A plastic dome covers the shoulder motor of a robot arm, and its joint to the iron housing must keep out water to IP67. This part seals that joint. Datum: the motor's axis.

- The dome has a rebate 1.4 mm deep. Its outline is a circle of radius 90.8 mm, joined by concave R17.2 blends to a lobe of radius 38.8 mm centred 61 mm below the axis.
- Outside the rebate the dome bears on the housing. Inside it, between screws, only 1.8 mm of the dome's wall presses on the seal.
- Six steel sleeves, 7 mm in diameter, cross the joint on a 164 mm circle, every 60° from horizontal. Each needs sealing too.
- The housing's mouth is 140 mm round, and the motor passes through it.
- Oil mist, grease, 0 to 40 °C.
- The dome comes off for service.
- 500 a year.

The rebate sets the squeeze: 2 mm foam pressed to 1.4 mm is 30%. Closed-cell nitrile sponge resists the grease and doesn't soak up water. A steel-rule die cuts outline, opening and holes in one stroke, and the lobe costs nothing extra.

The outline stays 0.2 mm inside the rebate, so the foam drops in without being trapped under the dome's bearing edge. That leaves about 1.6 mm pressed by the wall, which is narrow, so the immersion test must prove it.

The opening is a plain 152 mm circle, clear of the 140 mm mouth. It keeps 2.4 mm of foam inside each sleeve hole and 5 mm outside, so the gasket closes round the sleeves and stays one strong ring that can be handled. The holes are 7.1 mm, barely over the sleeves. These go in from outside once the dome is on, so until then only the rebate centres the gasket.

The model, in CadQuery:

```python
"""Shoulder gasket. The motor's axis is z, x points up on the robot, and z = 0 lies on the housing."""

import math
import cadquery as cq

GASKET_T = 2
GASKET_PLAY = 0.2
LAND = 1.2
LIMITER = {4: (4.3, 6), 5: (5.3, 7)}  # steel sleeves that take the screws' preload in the plastic covers and set the gaskets' squeeze
BARREL_R = 92
LOBE_X, LOBE_R = -61, 40
SCREW_CIRCLE = 164
SCREW_M = 5
DOME_BLEND = 16


def dome_outline(inset):
    """The barrel's circle, and the egg's small end where it stands out."""
    r, lobe_r, blend_r = BARREL_R - inset, LOBE_R - inset, DOME_BLEND + inset
    a, b, lobe = BARREL_R + DOME_BLEND, LOBE_R + DOME_BLEND, cq.Vector(LOBE_X, 0)
    turn = math.acos((a * a - b * b + LOBE_X ** 2) / (2 * a * LOBE_X))
    centre = cq.Vector(a * math.cos(turn), a * math.sin(turn))
    start = centre * (r / a)
    end = lobe + (centre - lobe) * (lobe_r / b)
    middle = centre + ((start + end) * 0.5 - centre).normalized() * blend_r
    return (
        cq.Workplane("XY")
        .moveTo(start.x, -start.y)
        .threePointArc((r, 0), (start.x, start.y))
        .threePointArc((middle.x, middle.y), (end.x, end.y))
        .threePointArc((LOBE_X - lobe_r, 0), (end.x, -end.y))
        .threePointArc((middle.x, -middle.y), (start.x, -start.y))
        .close()
    )


# It lies under a cover's wall, and seals round each screw or limiter
result = (
    dome_outline(LAND + GASKET_PLAY)
    .moveTo(0, 0)
    .circle((SCREW_CIRCLE - SCREW_M - 7) / 2)
    .polarArray(SCREW_CIRCLE / 2, 30, 360, 6)
    .circle((LIMITER[SCREW_M][1] + 0.1) / 2)
    .extrude(GASKET_T)
)
```
